A robot's forearm is rolled by a gearhead, and this part carries the gearhead's torque to a hollow wheel of 85 teeth, module 1.5, whose axis is 90 mm away. Measured from the gearhead's output face, the wheel's teeth run from 2 to 19 mm; the first 6 mm of them belong to a sprung half that takes out the play. The output has a 20 mm centring bore, 4 mm deep, and six M5 threads on a 32 mm circle; the room is 60 mm across and 21 mm long. The wheel sees 45 N m rated and 125 N m at peak, in both directions and in grease. Quantity: 300 a year.

A centre distance of 90 mm with 85 teeth of module 1.5 leaves 35 teeth for the pinion, 55.5 mm across the tips. They are 17 mm long, to meet the wheel and its sprung half over their whole width.

At peak the pinion passes 125 × 35/85 = 51 N m. Six M5 screws with 10 kN each hold about 115 N m by friction at 16 mm radius, so no key is needed. Their heads are sunk from the front in 10 mm counterbores, which leave 3.4 mm of steel below the tooth roots. A ground spigot, 3 mm long, centres the pinion in the output, because runout would show as uneven play.

Up to rated torque both flanks are pressed by the sprung half, so wear matters. The pinion is turned from 42CrMo4, drilled and hobbed, and its teeth are induction hardened.

The part in build123d (millimetres):

```python
"""Roll pinion. It runs along z, which starts at the robot's elbow (axis 3); the gearhead's output face lies at z = 112. Axis 4 rolls the forearm."""

import math
from typing import NamedTuple
from build123d import *

PITCH = {3: 0.5, 4: 0.7, 5: 0.8, 6: 1, 8: 1.25, 10: 1.5, 12: 1.75, 16: 2}  # ISO 261, coarse
CLEARANCE = {3: 3.4, 4: 4.5, 5: 5.5, 6: 6.6, 8: 9, 10: 11, 12: 13.5, 16: 18}  # ISO 273
COUNTERBORE = {3: 6, 4: 8, 5: 10, 6: 11, 8: 15, 10: 18, 12: 20, 16: 32}
PILOT_FIT = 0.02  # comes off the diameter of a pilot that centres a motor or a gear, so that it slides into its bore
LEAD = 0.5  # lead-in chamfer
BACKLASH = 0.06  # comes off each gear's teeth


class Bolts(NamedTuple):
    """A group of screws. It is laid on the face where two pieces meet, whose normal points to the heads."""
    m: int
    length: float
    grip: float  # from that face to the heads
    spots: list
    pin: tuple = ()  # x, y and diameter of a dowel that clocks the joint
    slot: float = 0  # what the dowel's hole is longer than wide, on the heads' side

    @property
    def depth(self):
        return self.length - self.grip + 2 * PITCH[self.m]


def polar(r, angle):
    return r * math.cos(math.radians(angle)), r * math.sin(math.radians(angle))


def circle_of(pcd, count, start=0.0):
    return [polar(pcd / 2, start + 360 * k / count) for k in range(count)]


def corners(dx, dy, x=0.0, y=0.0):
    return [(x + i * dx / 2, y + j * dy / 2) for i, j in ((1, 1), (-1, 1), (-1, -1), (1, -1))]


def face(way, x=0.0, y=0.0, z=0.0):
    """The plane through x, y, z that looks that way; its own x is X, or Y where it looks along X."""
    normal = [(1 if way[0] == "+" else -1) * (axis == way[1]) for axis in "XYZ"]
    return Plane((x, y, z), x_dir=(0, 1, 0) if way[1] == "X" else (1, 0, 0), z_dir=normal)


ROLL_Z = 200  # axis 3 to axis 4


class Gearhead(NamedTuple):
    """A closed strain wave unit that takes a small motor on its back. Its flange seats on z = 0, and its output looks along +z."""
    flange: float
    flange_t: float
    body: float
    back: float  # to the motor's flange
    out: float
    out_d: float
    pilot: float  # bore in the output's face
    ratio: float
    case: Bolts
    output: Bolts


ROLL_GEAR = Gearhead(93, 9, 72, 30, 18, 52, 20, 50, Bolts(5, 16, 9, circle_of(82, 6)), Bolts(5, 20, 13, circle_of(32, 6)))  # size 20


class SplitWheel(NamedTuple):
    """A wheel along z with a narrow half behind it. Springs turn the half until the two hold the pinion's teeth by both flanks."""
    module: float
    teeth: int
    shift: float
    start: float
    joint: float  # where the half meets the wheel
    end: float
    hub: float  # the half turns on it
    spring_r: float
    spring: tuple  # outside, wire, free length, fitted length
    pocket: tuple  # width and corner of a spring's pocket, which is as long as the free spring
    ring: tuple  # the snap ring behind the half: thickness, width, diameter of its groove

    @property
    def tip(self):
        return self.module * (self.teeth / 2 + 1 + self.shift)

    @property
    def turn(self):
        """How far the half lags behind the wheel."""
        return math.degrees(2 * BACKLASH / (self.module * self.teeth / 2))

    @property
    def rate(self):
        """Of one spring, in N/mm."""
        outside, wire = self.spring[:2]
        return SPRING_G * wire ** 4 / (8 * (outside - wire) ** 3 * SPRING_COILS)

    @property
    def pocket_depth(self):
        return self.spring[0] / 2 + HALF_PLAY

    def pockets(self, way):
        """Those of the wheel (-1) or of its half (1), each as a place and an outline; a spring lies at each place, along y."""
        free, fitted = self.spring[2:]
        return [Rot(0, 0, 360 * k / SPLIT_SPRINGS + self.turn * (way > 0)) for k in range(SPLIT_SPRINGS)], oblong(self.pocket[0], free, self.pocket[1],
            self.spring_r, way * (free - fitted) / 2)

    def clocked(self, toward):
        """The turn at which a pinion's tooth at that angle stands in a gap, and touches the wheel."""
        return (toward + 180 / self.teeth) % (360 / self.teeth) + self.turn / 2

    @property
    def groove(self):
        return self.ring[2], self.start - self.ring[0] - 2 * HALF_PLAY, self.start


SPLIT_SPRINGS, SPRING_COILS, SPRING_G, HALF_PLAY = 12, 10, 81500, 0.05  # springs to a wheel, their active coils and shear modulus
ROLL_BEARING = (80, 165, 22)
ROLL_PINION, ROLL_WHEEL = 35, SplitWheel(1.5, 85, 0, 114, 120, 131, ROLL_BEARING[0], 52, (6, 1.2, 20, 16), (10, 2.1), (2, 2.8, 78.2))
ROLL_DROP = ROLL_WHEEL.module * (ROLL_PINION + ROLL_WHEEL.teeth) / 2  # from axis 4 down to its motor
GEARHEAD_SEAT = face("-X", 94, 0, ROLL_Z - ROLL_DROP)


def broken(points):
    """An outline with its chamfers worked in; a point is (r, z) or (r, z, chamfer)."""
    out = []
    for before, point, after in zip(points[-1:] + points[:-1], points, points[1:] + points[:1]):
        if len(point) == 2:
            out.append(point)
            continue
        for other in (before, after):
            share = point[2] / math.dist(point[:2], other[:2])
            out.append(tuple(a + (b - a) * share for a, b in zip(point[:2], other[:2])))
    return out


def shape(points):
    """A face with rounded corners; a point is (x, y) or (x, y, radius)."""
    flat = [p[:2] for p in points]
    turning = sum(a[0] * b[1] - a[1] * b[0] for a, b in zip(flat, flat[1:] + flat[:1]))
    with BuildSketch() as sketch:
        Polygon(*(flat if turning > 0 else flat[::-1]), align=None)
        for x, y, radius in (p for p in points if len(p) == 3):
            fillet(sketch.vertices().sort_by_distance((x, y, 0))[0], radius)
    return sketch.sketch


def spun(points, plane=Plane.XY):
    """A solid of revolution about the plane's normal, with rounded corners."""
    return plane * Solid.revolve(Plane.XZ * shape(points).face(), 360, Axis.Z)


def turned(points, plane=Plane.XY):
    """The same with chamfers."""
    return spun(broken(points), plane)


def slab(sketch, plane, start, end):
    return Solid.extrude(plane.offset(start) * sketch.face(), plane.z_dir * (end - start))


def oblong(w, h, r, x=0.0, y=0.0):
    return shape([(*p, r) for p in corners(w, h, x, y)])


def cut(*solids):
    add(list(solids), mode=Mode.SUBTRACT)


def holes(plane, spots, d, start, end):
    cut(*(plane * Solid.make_cylinder(d / 2, end - start, Plane((x, y, start))) for x, y in spots))


def dowel_slot(bolts):
    x, y, d = bolts.pin
    with BuildSketch() as slot:
        with Locations((x, y)):
            SlotCenterToCenter(bolts.slot, d + 0.02, rotation=math.degrees(math.atan2(y, x)))
    return slot.sketch


def cleared(plane, bolts, sink=0.0):
    """Clearance holes, counterbored so far above the heads' face."""
    holes(plane, bolts.spots, CLEARANCE[bolts.m], 0, bolts.grip)
    if sink:
        holes(plane, bolts.spots, COUNTERBORE[bolts.m], bolts.grip, bolts.grip + sink)
    if bolts.slot:
        cut(slab(dowel_slot(bolts), plane, 0, bolts.pin[2] + 1))
    elif bolts.pin:
        holes(plane, [bolts.pin[:2]], bolts.pin[2] + 0.02, 0, bolts.pin[2] + 1)


def teeth_outline(module, count, shift=0.0, over=0.0):
    """An involute gear with a tooth on +x; its flanks run on by over, where a turned blank gives the tips."""
    r = module * count / 2
    base, root, tip = r * math.cos(math.radians(20)), r - (1.25 - shift) * module, r + (1 + shift) * module + over
    involute = lambda radius: (lambda a: math.tan(a) - a)(math.acos(min(base / radius, 1)))
    thick = module * (math.pi / 2 + 2 * shift * math.tan(math.radians(20))) - BACKLASH
    half = lambda radius: math.degrees(thick / (2 * r) + involute(r) - involute(radius))
    start = max(base, root)
    flank = (start, (start + tip) / 2, tip)
    edges = []
    for middle in (360 * k / count for k in range(count)):
        rise, fall = ([polar(radius, middle + way * half(radius)) for radius in flank] for way in (-1, 1))
        foot, heel, step = (polar(root, middle + a) for a in (-half(start), half(start), 360 / count - half(start)))
        edges += [Edge.make_three_point_arc(*rise), Edge.make_line(rise[2], fall[2]), Edge.make_three_point_arc(*fall[::-1]), Edge.make_line(heel, step)]
        if start > root:
            edges += [Edge.make_line(foot, rise[0]), Edge.make_line(fall[0], heel)]
    return Face(Wire(edges))


def cut_teeth(module, count, start, end, shift=0.0):
    with BuildSketch() as gaps:
        Circle(module * (count / 2 + 3))
        add(teeth_outline(module, count, shift, over=0.05), mode=Mode.SUBTRACT)
    cut(slab(gaps.sketch, Plane.XY, start, end))


ROLL_PINION_FACE = Plane.XY.offset(GEARHEAD_SEAT.origin.X + ROLL_GEAR.out)
ROLL_PINION_TIP, ROLL_PINION_X, GEARHEAD_PILOT_H = ROLL_WHEEL.module * (ROLL_PINION / 2 + 1), ROLL_PINION_FACE.origin.Z, 3
ROLL_PINION_PROFILE = [(0, ROLL_PINION_X - GEARHEAD_PILOT_H), ((ROLL_GEAR.pilot - PILOT_FIT) / 2, ROLL_PINION_X - GEARHEAD_PILOT_H, LEAD),
                       ((ROLL_GEAR.pilot - PILOT_FIT) / 2, ROLL_PINION_X), (23, ROLL_PINION_X), (23, ROLL_WHEEL.start), (ROLL_PINION_TIP, ROLL_WHEEL.start, 0.3),
                       (ROLL_PINION_TIP, ROLL_WHEEL.end, LEAD), (0, ROLL_WHEEL.end)]

with BuildPart() as pinion:
    add(turned(ROLL_PINION_PROFILE))
    cut_teeth(ROLL_WHEEL.module, ROLL_PINION, ROLL_WHEEL.start, ROLL_WHEEL.end)
    cleared(ROLL_PINION_FACE, ROLL_GEAR.output, 10)

result = pinion.part
```
